A robot's turret must not turn past its limits. A pin under it, 255 mm from the turning axis, runs against a fixed lug. Heights are from the turret's underside.

- Turret: bore Ø24, 16 mm deep, then a Ø13.5 hole to a nut face 23 mm above.
- Lug: its top is 16 mm below; the pockets beside it are Ø40 and end 53 mm below.
- Cushion: a polyurethane sleeve, outside Ø32, bore Ø23, 31 mm long, is pushed on from below.
- Drive torque at the stop: 3,900 N m without permanent bending.
- In a heavier crash the pin must bend before the iron castings break, and then be replaceable from outside.
- 600 a year.

The drive pushes with 3,900 / 0.255 = 15.3 kN. The sleeve meets the lug about 30 mm below the turret, so the pin sees 15.3 × 30.5 = 466 N m at its seat. On the 23.9 mm shank that is 350 MPa. Heat-treated 42CrMo4 holds it, and at about 700 MPa the pin starts to bend, near 8 kN m on the axis. That makes it the fuse; the level is to be tested.

It is round throughout, so it is turned from bar. The shank fills the turret's bore and takes the side load, which keeps bending off the thread. Above it an M12 stud takes a nut.

A 32 mm collar, 14 mm high, bears on the underside and holds the sleeve down at the lug's level. The 24 mm stem below is 1 mm over the sleeve's bore, so the sleeve grips. A short 10 mm tip ends the pin 50 mm down, clear of the pocket's floor.

The model, in OpenSCAD:

```openscad
// Stop pin.

$fn = 96;

LEAD = 0.8;  // lead-in chamfer of seats and spigots
MILLED_FIT = 0.1;  // play of the shank in the turret's bore, on the diameter
PLATE_Z0 = 257;
BOSS_Z = 280;
PIN_D = 32;
PIN_COLLAR = 14;
PIN_STEM = 24;
PIN_LENGTH = 45;
PIN_TIP = 5;
PIN_SHANK = [PIN_STEM, 16];  // the pin is the fuse of the turning axis: it bends at its seat before the iron castings break, and is then replaced

PIN_STUD = 12;
PIN_STUD_LENGTH = BOSS_Z - PLATE_Z0 + 12;
SHANK_R = (PIN_SHANK[0] - MILLED_FIT) / 2;
SHANK_TOP = PIN_SHANK[1] - 0.5;
STOP_PIN = [
    [PIN_STUD / 2 - 1, PIN_STUD_LENGTH],
    [PIN_STUD / 2, PIN_STUD_LENGTH - 1],
    [PIN_STUD / 2, SHANK_TOP],
    [SHANK_R - LEAD, SHANK_TOP],
    [SHANK_R, SHANK_TOP - LEAD],
    [SHANK_R, 0],
    [PIN_D / 2 - 0.5, 0],
    [PIN_D / 2, -0.5],
    [PIN_D / 2, -PIN_COLLAR],
    [PIN_STEM / 2, -PIN_COLLAR],
    [PIN_STEM / 2, 1 - PIN_LENGTH],
    [PIN_STEM / 2 - 1, -PIN_LENGTH],
    [5, -PIN_LENGTH],
    [5, -PIN_LENGTH - PIN_TIP]
];

// A profile of [radius, height] revolved about Z.
module turned(points) {
    rotate_extrude()
        polygon(points);
}

module pin() {
    turned(concat([[0, PIN_STUD_LENGTH]], STOP_PIN, [[0, -PIN_LENGTH - PIN_TIP]]));
}

pin();
```
